Laboratory staff, often in wet gloves, lock a probe stand with this grip on an M6 x 25 hexagon-head screw. The head is 10 mm across flats and 4 mm high, and its underside is the datum. When the screw is tight, the clamp's face lies at least 7 mm from the datum toward the tip, and the grip must not reach it. It has to pass 0.6 N m to the head for years without working loose, and withstand water, detergent and 70% ethanol. Each stand has two, so we need 20,000 a year.

The torque and the wet gloves set the diameter. At 26 mm, 0.6 N m takes 23 N at each of two fingers, and 24 shallow flutes keep them from slipping.

The knob is injection moulded over the screw in glass-filled nylon, PA6-GF30, which is stiff and stands the cleaning. The hexagon keys in the plastic, so the torque does not depend on adhesion. Plastic 4 mm thick under the head and 3 mm over it keeps the screw from pulling out either way. The back then stops at least 3 mm short of the clamp.

A solid knob would shrink unevenly, so it is cored from behind, leaving a 2.5 mm roof and, between the flutes, a 2.5 mm rim round a 15 mm boss. Rim, core and boss all taper for release. The front edge is rounded to 2 mm for the hand.

The model, in FreeCAD:

```python
"""Hand knob."""

import math

import FreeCAD as App
import Part
from FreeCAD import Vector

HAND_D, HAND_H, HAND_WALL, HAND_FLUTES, HAND_SINK = 26, 11, 2.5, 24, 4
HAND_SCREW = (6, 25)


def hexagon(across):
    radius = across / 2 / math.cos(math.pi / 6)
    points = [
        Vector(radius * math.cos(math.radians(60 * i)), radius * math.sin(math.radians(60 * i)), 0)
        for i in range(6)
    ]
    return Part.Face(Part.makePolygon(points + points[:1]))


def hand_knob_blank():
    """The screw's head bears on z = 0, HAND_SINK inside the knob's back."""
    back = Vector(0, 0, -HAND_SINK)
    knob = Part.makeCone(HAND_D / 2, HAND_D / 2 - 0.4, HAND_H, back)
    top = HAND_H - HAND_SINK
    knob = knob.makeFillet(2, [e for e in knob.Edges if abs(e.CenterOfMass.z - top) < 0.01])

    flute = Part.makeCone(0.9, 1.3, HAND_H, Vector(HAND_D / 2 + 0.4, 0, -HAND_SINK))
    flutes = [
        flute.rotated(Vector(0, 0, 0), Vector(0, 0, 1), i * 360 / HAND_FLUTES)
        for i in range(HAND_FLUTES)
    ]
    knob = knob.cut(flutes)

    # cored from behind
    core = Part.makeCone(HAND_D / 2 - HAND_WALL, HAND_D / 2 - HAND_WALL - 0.3, HAND_H - HAND_WALL, back)
    core = core.cut(Part.makeCone(7.5, 7.8, HAND_H - HAND_WALL, back))
    return knob.cut(core)


def make_hex_screw():
    head = hexagon(10).extrude(Vector(0, 0, 4))
    shank = Part.makeCylinder(HAND_SCREW[0] / 2, HAND_SCREW[1], Vector(0, 0, -HAND_SCREW[1]))
    return head.fuse(shank).removeSplitter()


knob = hand_knob_blank().cut(make_hex_screw())

result = knob
Part.show(result)
```
